- One of two pivot pins on which a robot's spring balancer swings, through about 40°, thousands of times a day.
- All distances run outward from the balancer's middle plane.
- Fixed cheek: reamed 40 mm bore from 196 to 231, then a recess 54 mm across out to 238. On one side a plate covers the recess, with a 24 mm hole for a grease gun.
- Balancer: bronze bush, 40 mm bore, from 171 to 193, with a closed floor at 171.
- Load: 15 kN across the pin.
- The pins also keep the balancer centred, clear of the cheeks by 3 mm a side.
- The bush must be greased in place. The pin must come out from outside, with no access behind it.
- Wood dust; 20 a year.

The pin is fast in the cheek and turns in the bush, so it has two diameters: 33 mm of press fit, then a running length 0.05 mm under 40. The load acts 16 mm from the end of the press fit. 15,000 × 16 = 240 Nm on a 40 mm section gives 38 MPa. Strength is easy; wear decides the steel, so it is 42CrMo4, turned, hardened and ground.

A 6 mm head sets the depth and stays inside the 7 mm recess. The tip ends 0.3 mm short of the bush's floor, so the two pins centre the balancer long before its bosses touch the cheeks.

One M16 thread in the head does two jobs. It holds the grease nipple, and with that removed it takes a puller. From its bottom a 6 mm bore leads to a 4 mm cross hole at the middle of the bush.

The press length is 40 r6, 40.034 to 40.050 mm, so that the puller can draw it. A pin of 40.08 mm in the 40 mm bore would be too tight: in the cheek's iron boss, 116 mm across, that gives about 145 MPa. Drawing it would take some 70 kN at a friction of 0.12, and 120 kN at 0.2 once it has rusted; an M16 screw of class 8.8 is good for 90 kN. The r6 pin takes at most 45 kN, or 75 kN rusted. At its loosest, in an H7 bore, it has 0.009 mm of grip, and most of that can go as the ground and reamed surfaces flatten. The load itself then keeps the pin from turning: it bears on the two ends of the press fit with at least 22 and 7 kN, which at a friction of 0.12 hold some 70 Nm; the bush drags with 45 Nm at a friction of 0.15.

The part in CadQuery (millimetres):

```python
"""Trunnion. z = 0 is the underside of its head, 231 from the balancer's middle plane, and +z runs outward."""

import cadquery as cq

PITCH = {16: 2}
PLAY = 0.05  # running and slip fits
PRESS = 0.042  # on the diameter: the middle of r6 at 40 mm, 0.034 to 0.050

LUG_IN = 196
LUG_OUT = 238
BOSS_END, TRUNNION_SEAT = LUG_IN - 3, LUG_OUT - 7  # both machined; the trunnions' tips centre the shell clear of the cast lugs
PIN_D = 40
TRUNNION_DEPTH = 22


def headed_pin(pressed, running):
    """A pin under a head at z = 0: pressed in for a length, then a running fit."""
    r, loose, end = (PIN_D + PRESS) / 2, (PIN_D - PLAY) / 2, -pressed - running
    profile = [(0, end), (loose - 1, end), (loose, end + 2), (loose, -pressed - 1), (r, -pressed), (r, 0), (24, 0), (24, 5), (23, 6), (0, 6)]
    return cq.Workplane("XZ").polyline(profile).close().revolve(360, (0, 0, 0), (0, 1, 0))


def grease_way(pin, middle):
    """From a pin's head to the middle of its bearing"""
    return (
        pin
        .faces(">Z").workplane().hole(16 - PITCH[16], 32)  # it takes the grease nipple
        .faces(">Z").workplane().hole(16, 24)
        .faces(">Z").workplane().hole(6, 6 - middle + 4)
        .cut(cq.Workplane("XZ").center(0, middle).circle(4 / 2).extrude(-PIN_D / 2))
    )


piece = headed_pin(33, TRUNNION_SEAT - 33 - (BOSS_END - TRUNNION_DEPTH) - 0.3)
result = grease_way(piece, BOSS_END - TRUNNION_DEPTH / 2 - TRUNNION_SEAT)
```
